Three slides of a hand-guided bonding machine are locked by air during each weld. On each slide a cylinder squeezes a thin steel blade between two friction faces, one on its rod and one fixed. Design one part that serves in both places.

- Blade: 0.3 mm thick, 18 mm wide. It slides between the faces when the brake is free, and its end comes within 8 mm of the cylinder's axis.
- Rod: 12 mm diameter, with a 5 mm hole 12 mm deep in its end. Released, its end face stands 3.5 mm from the blade. The stroke is 5 mm.
- Fixed seat: flat, 3.1 mm from the blade, with a 4.9 mm through hole on the same axis. The channel round it is 19 mm wide.
- Neither face may rub when released.
- Clamping force is 158 N. The two faces together must hold 80 N along the blade.
- About 300 clampings an hour, dry, in a clean room.
- Quantity: 720 a year.

Holding 80 N with two faces under 158 N takes a friction of 80 / (2 x 158) = 0.25. Phenolic laminate dry on steel should give about 0.3; that is to be tested. It is also softer than the blade, so the cheap part wears.

The shape is a disc with a spigot, turned in one piece.

- **Disc, 14 mm:** its edge stays 1 mm inside the blade's end at full travel and 2 mm inside each side, so the whole face always works. Pressure is 158 / 154 mm² = 1.0 MPa.
- **Thickness, 3 mm:** this leaves 0.5 mm to the blade on the rod's side and 0.1 mm on the fixed side. Closing uses 0.6 mm of the 5 mm stroke, and the rest can follow wear.
- **Spigot, 4.8 x 3 mm:** it centres the pad in either hole, with room for adhesive. Even if it alone took one pad's 40 N, the shear would be 40 / 18.1 = 2.2 MPa.

One shape for both places means one part to stock.

CAD program (OpenSCAD, mm):

```openscad
// Brake pad.

$fn = 96;

brake_pad = [14, 3];
pad_spigot = [4.8, 3];

// A body of revolution about z through corners [diameter, z].
module turned(corners) {
    rotate_extrude()
        polygon([for (c = corners) [c[0] / 2, c[1]]]);
}

module make_brake_pad() {
    d = brake_pad[0];
    height = brake_pad[1];
    spigot = pad_spigot[0];
    length = pad_spigot[1];
    turned([
        [0, 0], [d, 0], [d, height],
        [spigot, height], [spigot, height + length], [0, height + length]
    ]);
}

make_brake_pad();
```
